Please design the lid under a small servo's circuit board. Datum: centre of the servo's base, x lengthwise, z up; mm.

The case above ends at z 3.8, where it is 40.33 × 19.63 outside. Its opening is 17.55 wide, and clear of screw columns from x −15.95 to 15.95. Four 2 mm screws clamp the lid from below at (±18, ±7.7). Their heads are 3.5 across and 1.1 high and mustn't stand below the base.

The board, 31.4 × 15.2, lies centred with its underside at z 3.8 and its parts hanging down; its corners need support. Two board guides on the case, 0.85 wide at their ends, come down to the seam at x −12.5, outside the board's edges.

At the −x end a rubber lead relief passes out, centred at z 2.9. Its neck is 5.0 wide and 2.4 high; its inner flange, 7.4 × 3.0, starts at x −18.9 and pulls on this wall when the lead is tugged. Sheltered use; 50,000 a year.

This is a shallow tray, moulded in PA6-GF30 with a 1.2 mm floor. That leaves 2.6 mm for the parts under the board.

The screw heads decide the corners. Notches 1.1 mm deep take them flush with the base, and solid blocks above the notches carry the clamping force. The blocks rise to the seam, so the board's corners rest on them too.

Two lips, 0.85 mm thick and 0.8 mm high, enter the case with 0.06 mm of play a side. They stop short of the screw columns and leave a 2 mm gap for each board guide.

The lead's notch is open at the top, so the lid slides over the relief's neck as it closes. It is as wide as the neck but only 2.1 mm high below the seam. The case's edge therefore squeezes the rubber by 0.3 mm. The end wall, 1.0 to 1.1 mm thick there, stops the relief's flange when the lead is pulled.

CAD program (CadQuery, mm):

```python
"""Bottom cover."""

from math import radians, tan
import cadquery as cq

CASE_L = 40.7
CASE_W = 20.0
CORNER_R = 0.8
LOWER_SEAM, SEAM, SEAM_BREAK = 3.8, 25.0, 0.12
DRAFT = 0.5
BOTTOM_DRAFT = 4.0
SCREW_X, SCREW_Y = 18.0, 7.7
COLUMN_R, INNER_R = 2.05, 0.4
LIP_T, LIP_H, LIP_PLAY, LIP_LEAD = 0.85, 0.8, 0.06, 0.3
RIB_T = 1.0
ROOM_L, ROOM_W = 38.3, 17.55  # at the lower seam
LEDGE_X = -12.5
FLOOR_T = 1.2
NOTCH_X, NOTCH_Y, NOTCH_H, NOTCH_R = 15.4, 5.2, 1.1, 2.0
FOOT_R = 0.4
SCREW_HOLE_D = 2.3
LEAD_Z = 2.9
NECK = (5.0, 2.4)
BLOCK = 12  # a square large enough to fill a corner of the case
CORNERS = [(sx, sy) for sx in (-1, 1) for sy in (-1, 1)]
SCREWS = [(sx * SCREW_X, sy * SCREW_Y) for sx, sy in CORNERS]


def hanging(z):
    """The plane at height z, facing down."""
    return cq.Plane(origin=(0, 0, z), xDir=(1, 0, 0), normal=(0, 0, -1))


def lean(height, angle=DRAFT):
    return height * tan(radians(angle))


def bottom_skin():
    """The bottom cover's outside, with the notches for the screw heads."""
    less = lean(SEAM - LOWER_SEAM)
    outline = (
        cq.Sketch()
        .rect(CASE_L - 2 * less, CASE_W - 2 * less)
        .vertices()
        .fillet(CORNER_R - less)
    )
    notches = (
        cq.Workplane("XY")
        .rarray(2 * NOTCH_X + BLOCK, 2 * NOTCH_Y + BLOCK, 2, 2)
        .rect(BLOCK, BLOCK)
        .extrude(NOTCH_H)
        .edges("|Z")
        .fillet(NOTCH_R)
    )
    return (
        cq.Workplane(hanging(LOWER_SEAM))
        .placeSketch(outline)
        .extrude(LOWER_SEAM, taper=BOTTOM_DRAFT)
        .faces(">Z")
        .edges()
        .chamfer(SEAM_BREAK)
        .cut(notches)
        .faces("<Z")
        .edges("<X or >X or <Y or >Y")
        .fillet(FOOT_R)
    )


lip_y, lip_x = ROOM_W / 2 - LIP_PLAY, SCREW_X - COLUMN_R - LIP_PLAY

# The room inside, clear of the notches
room_outline = (
    cq.Sketch()
    .rect(ROOM_L - 0.2, 2 * (lip_y - LIP_T))
    .rarray(2 * (NOTCH_X - 1) + BLOCK, 2 * (NOTCH_Y - 1) + BLOCK, 2, 2)
    .rect(BLOCK, BLOCK, mode="s")
    .reset()
    .vertices(
        cq.selectors.BoxSelector(
            (-NOTCH_X + 0.9, -NOTCH_Y + 0.9, -1), (NOTCH_X - 0.9, NOTCH_Y - 0.9, 1)
        )
    )
    .fillet(NOTCH_R + 1)
)
room = (
    cq.Workplane(hanging(LOWER_SEAM))
    .placeSketch(room_outline)
    .extrude(LOWER_SEAM - FLOOR_T, taper=DRAFT)
    .faces("<Z")
    .edges()
    .fillet(INNER_R)
)
cover = bottom_skin().cut(room)

# Lips that locate it in the middle case, with a gap for the board's guides
gap = (
    cq.Workplane("XY", origin=(LEDGE_X, 0, LOWER_SEAM))
    .rect(2 * RIB_T, CASE_W)
    .extrude(LIP_H)
)
lips = (
    cq.Workplane("XY", origin=(0, 0, LOWER_SEAM))
    .pushPoints([(0, lip_y - LIP_T / 2), (0, LIP_T / 2 - lip_y)])
    .rect(2 * lip_x, LIP_T)
    .extrude(LIP_H)
    .cut(gap)
)
cover = cover.union(lips).faces(">Z").edges("|X").chamfer(LIP_LEAD)

screw_holes = (
    cq.Workplane("XY").pushPoints(SCREWS).circle(SCREW_HOLE_D / 2).extrude(LOWER_SEAM)
)
neck = cq.Workplane("XY", origin=(-CASE_L / 2, 0, LEAD_Z - NECK[1] / 2)).box(
    4, NECK[0], NECK[1], centered=(True, True, False)
)

result = cover.cut(screw_holes).cut(neck)
```
